A screw clamp in a 32 A switch presses a copper wire against a fixed copper strip. The M4 screw turns in place with its tip on the strip's back; the piece wanted here climbs the screw and pulls the wire up. Sizes in mm, from the screw's axis and the strip's faces.

- Wires of 1.5 to 16 mm², up to 5.2 thick, enter from the outer end through a throat 6.4 wide that reaches 6.7 in front of the strip.
- No wire may slip in on the wrong side of the clamping face, at any opening.
- Strip: 5.6 wide, 2 thick.
- Screw: 10 of thread between the strip's back and the head.
- Pocket: 12 wide, narrowing to 11.4; from 3.9 inward to 4.5 outward of the axis; 18 free in front of the strip.
- Tightening torque 2.5 N m, about 3.1 kN of pull.
- Needed: 1,200,000 a year.

The pull of 3.1 kN in so small a pocket calls for steel. One strip of 2 mm DC01 is folded into a closed cage on a multi-slide, tapped, carbonitrided and zinc plated.

Inside it is 7.2 mm wide and 7.6 mm high, which leaves 5.6 mm for the wire beside the 2 mm strip. Outside it is 11.2 mm wide and slides in the pocket without turning. The two ends overlap and are tapped together: 4 mm of thread is 5.7 pitches, where a single wall would give 2.9. With 5.6 mm of travel, this double roof still stops 0.35 mm short of the screw's head.

An apron 5 mm wide bends forward from the floor's outer edge and reaches 6.5 mm. As the cage rises, it closes the throat in front of the floor. Reliefs beside it let the bend form freely.

Beside the reliefs only 4.6 mm of each side wall's length remains, so 3.1 kN on 18.4 mm² gives about 170 MPa. The floor works in bending and must be proved at full torque.

CAD program (build123d, mm):

```python
"""Terminal cage, drawn fully open.

The origin lies on the floor's clamping face, 5.6 in front of the strip's front face and 0.3 outward of the screw's axis
(CAGE_Y less TERMINAL_Y). y points outward, to where the wire enters, and z back toward the screw's head.
"""

from build123d import *

CAGE_Y = 16
TERMINAL_Y = 15.7
STRIP_T = 2
CAGE_T, CAGE_W, CAGE_L, CAGE_BEND, WIRE_ROOM = 2, 7.2, 7.4, 1, 5.6
CAGE_H, CAGE_LAP = WIRE_ROOM + STRIP_T, CAGE_T + 0.05
CAGE_INNER_END, CAGE_OUTER_END = CAGE_W / 2 - 0.8, -CAGE_W / 2 - 0.4
APRON_W, APRON_H, APRON_Y = 5, 6.5, 3.9
APRON_ROOT = APRON_Y - CAGE_T - CAGE_BEND
TERMINAL_D = 4
FROM_BASE = (Align.CENTER, Align.CENTER, Align.MIN)

inner, outer, lap = CAGE_W / 2, CAGE_W / 2 + CAGE_T, CAGE_H + CAGE_LAP
with BuildPart() as cage:
    with BuildSketch(Plane.XZ) as section:
        Polygon((CAGE_OUTER_END, lap), (inner, lap), (inner, 0), (-inner, 0), (-inner, CAGE_H), (CAGE_INNER_END, CAGE_H), (CAGE_INNER_END, CAGE_H + CAGE_T),
                (-outer, CAGE_H + CAGE_T), (-outer, -CAGE_T), (outer, -CAGE_T), (outer, lap + CAGE_T), (CAGE_OUTER_END, lap + CAGE_T), align=None)
        for x, r in ((inner, CAGE_BEND), (outer, CAGE_BEND + CAGE_T)):
            fillet(section.vertices().filter_by(lambda v: abs(abs(v.X) - x) < 1e-6), r)
    extrude(amount=CAGE_L / 2, both=True)
    with Locations((0, APRON_ROOT, CAGE_BEND)):  # relief for the apron
        Box(2 * outer, CAGE_L, CAGE_BEND + CAGE_T, align=(Align.CENTER, Align.MIN, Align.MAX), mode=Mode.SUBTRACT)
    with BuildSketch(Plane.YZ) as apron:  # leads a wire in, and shuts the way in front of the floor as the cage rises
        Polygon((0, 0), (0, -CAGE_T), (APRON_Y - CAGE_T, -CAGE_T), (APRON_Y - CAGE_T, -APRON_H), (APRON_Y, -APRON_H), (APRON_Y, 0), align=None)
        for y, r in ((APRON_Y - CAGE_T, CAGE_BEND), (APRON_Y, CAGE_BEND + CAGE_T)):
            fillet(apron.vertices().filter_by(lambda v: abs(v.X - y) < 1e-6).sort_by(Axis.Y)[-1], r)
    extrude(amount=APRON_W / 2, both=True)
    with Locations((0, TERMINAL_Y - CAGE_Y, CAGE_H - 1)):
        Cylinder(TERMINAL_D / 2, 4 * CAGE_T, align=FROM_BASE, mode=Mode.SUBTRACT)

result = cage.part
```
